- Joins a drone's motor to the end of its arm, and houses the speed controller with a separate cover below.
- Datum: motor axis where it crosses the arm's axis; x outboard, z up.
- Arm: 16 mm tube ending at x = −13, with a 4 mm hole through top and bottom at x = −19.
- Motor above: flat foot, 44 mm across, with M3 threads at 12.5 mm radius (45°, 225°) and 9.5 mm (135°, 315°). Its shaft and a 7 mm clip stand 2 mm below the foot.
- Three phase leads come down side by side at x = 17.5, over 14 mm.
- Controller board, 50 mm across, cut off at x = −11 to clear the arm and notched round the cover's screws: top face at z = −1.5, fixing points (2, ±20).
- Cover: 57 mm across, meets this part at z = 0 but stands 0.4 mm off it behind x = −11, so that the screws can pinch the arm; fixing points (±19, ±13.5).
- Thrust 20 N up; torque 0.39 N m.
- Outdoors, in dust and sun. 1,200 a year.

Tube, board, motor and cover all meet here, so a moulded shell with its bosses inside replaces several brackets. Glass-filled nylon keeps it stiff near a warm motor.

Height follows from the tube: 8 mm radius, 0.5 mm clearance and a 2 mm roof put the motor's seat at 10.5 mm. The side wall is 1.5 mm with 4° draft, and the shell parts at its rim.

A neck reaches to x = −32, so the grip on the tube spans 19 mm. Thrust acts about 22 mm from the middle of that grip: 0.45 N m. Within that span the tube bears on the neck's outer 6 mm and on two saddle ribs; the shell clears it elsewhere. Their bore is 0.05 mm under the tube's size, and a peg enters the cross hole to stop the arm turning.

Four bosses with 2.3 mm bores take thread-forming screws from the cover. Two longer ones reach down to the board. The roof has a 10 mm hole for shaft and clip, four 3.3 mm screw holes and a 14.5 × 6 mm slot for the leads.

The model, in FreeCAD:

```python
"""Motor mount."""

import math
import FreeCAD as App
import Part
from FreeCAD import Vector


def sin(degrees):
    return math.sin(math.radians(degrees))


def cos(degrees):
    return math.cos(math.radians(degrees))


def tan(degrees):
    return math.tan(math.radians(degrees))


def polar(radius, bearing, centre=(0, 0)):
    return (centre[0] + radius * cos(bearing), centre[1] + radius * sin(bearing))


def corners(x, y):
    return [(x, y), (-x, y), (-x, -y), (x, -y)]


M3_CLEAR = 3.3
DRAFT = 1
PINCH = 0.05
PEG_HOLE, PEG_HIGH = 4, 1.2  # the peg sits in the tube's cross hole and stops it turning
ARM_D = 16
POD_R = 28.5
POD_TOP = 10.5
POD_ROOM = 8.5
POD_WALL = 1.5
POD_DRAFT = 4
POD_NECK = 32
POD_PEG, POD_RIBS = -19, [(-14.2, 6.5), (-23.5, 13)]  # ribs: place and half length
POD_SCREWS = corners(19, 13.5)
PHASE_R, PHASE_SLOT = 17.5, (14.5, 6)
ESC_TOP = -1.5
ESC_HOLES = [(2, 20), (2, -20)]
FOOT_HOLES = [polar(12.5, 45), polar(9.5, 135), polar(12.5, 225), polar(9.5, 315)]  # 19 and 25 mm motor pattern


def belt(centres, radius, z):
    """The outline at height z of a belt laid anticlockwise round wheels of one radius."""
    pairs = list(zip(centres, centres[1:] + centres[:1]))
    turns = [math.degrees(math.atan2(b[1] - a[1], b[0] - a[0])) - 90 for a, b in pairs]
    edges = []
    for k, (a, b) in enumerate(pairs):
        wrap = (turns[k] - turns[k - 1]) % 360
        start, middle, end = [Vector(*polar(radius, turns[k - 1] + wrap * share, a), z) for share in (0, 0.5, 1)]
        edges.append(Part.Arc(start, middle, end).toShape())
        edges.append(Part.makeLine(end, Vector(*polar(radius, turns[k], b), z)))
    return Part.Wire(edges)


def drafted(centres, radius, start, end, draft=DRAFT):
    """The belt's outline at height start, narrowing toward height end."""
    end_radius = radius - abs(end - start) * tan(draft)
    return Part.makeLoft([belt(centres, radius, start), belt(centres, end_radius, end)], True, True)


def boss(x, y, diameter, start, end, draft=DRAFT):
    height = abs(end - start)
    return Part.makeCone(diameter / 2, diameter / 2 - height * tan(draft), height,
                         Vector(x, y, start), Vector(0, 0, end - start))


def peg(root):
    """Points down from the top of the tube's surface, and is rooted that far above it."""
    radius = PEG_HOLE / 2 - 0.05
    return Part.makeCone(radius + root * tan(12), radius - PEG_HIGH * tan(12), root + PEG_HIGH,
                         Vector(POD_PEG, 0, ARM_D / 2 + root), Vector(0, 0, -1))


def pod_form(inset, height):
    form = boss(0, 0, 2 * (POD_R - inset), 0, height, POD_DRAFT)
    rim = max(form.Edges, key=lambda e: e.CenterOfMass.z)
    return form.makeFillet(3 - inset, [rim])


def pod_half(height, boss_d):
    """A half shell on its parting face, with the neck, saddle ribs and peg for the arm."""
    bore = Part.makeCylinder((ARM_D - PINCH) / 2, 2 * POD_R, Vector(0, 0, 0), Vector(-1, 0, 0))

    neck_r = ARM_D / 2 + POD_WALL
    profile = Part.makePolygon([
        Vector(0, 0, 0),
        Vector(0, neck_r, 0),
        Vector(-(POD_NECK - 0.6), neck_r, 0),
        Vector(-POD_NECK, ARM_D / 2 - 1, 0),
        Vector(-POD_NECK, 0, 0),
        Vector(0, 0, 0),
    ])
    neck = Part.Face(profile).revolve(Vector(0, 0, 0), Vector(1, 0, 0), 180)
    skin = pod_form(0, height).fuse(neck).removeSplitter()
    skin = skin.cut(pod_form(POD_WALL, POD_ROOM)).cut(bore)

    fittings = []
    for x, y in POD_SCREWS:
        fittings.append(drafted([(x, y), (1.3 * x, 1.3 * y)], boss_d / 2, height, 0))
    for x, half_length in POD_RIBS:
        centres = [(x + dx, dy) for dx, dy in corners(0.8 - 0.5, half_length - 0.5)]
        fittings.append(drafted(centres, 0.5, height, 0))
    fittings = fittings[0].multiFuse(fittings[1:])
    fittings = fittings.cut(bore).fuse(peg(1))
    fittings = fittings.common(pod_form(POD_WALL / 2, POD_ROOM + POD_WALL / 2))

    return skin.fuse(fittings).removeSplitter()


part = pod_half(POD_TOP, 6.4)
for x, y in POD_SCREWS:
    part = part.cut(Part.makeCylinder(2.3 / 2, POD_ROOM, Vector(x, y, 0)))
for x, y in ESC_HOLES:
    part = part.fuse(boss(x, y, 5, POD_ROOM, ESC_TOP))
    part = part.cut(boss(x, y, 1.8, ESC_TOP, POD_ROOM - 1, 0.6))

part = part.cut(Part.makeCylinder(5, POD_TOP, Vector(0, 0, POD_ROOM)))
for x, y in FOOT_HOLES:
    part = part.cut(Part.makeCylinder(M3_CLEAR / 2, POD_TOP, Vector(x, y, POD_ROOM)))
slot_length, slot_width = PHASE_SLOT
reach = (slot_length - slot_width) / 2
slot = belt([(PHASE_R, -reach), (PHASE_R, reach)], slot_width / 2, POD_ROOM)
part = part.cut(Part.Face(slot).extrude(Vector(0, 0, POD_TOP)))

result = part.removeSplitter()
Part.show(result)
```
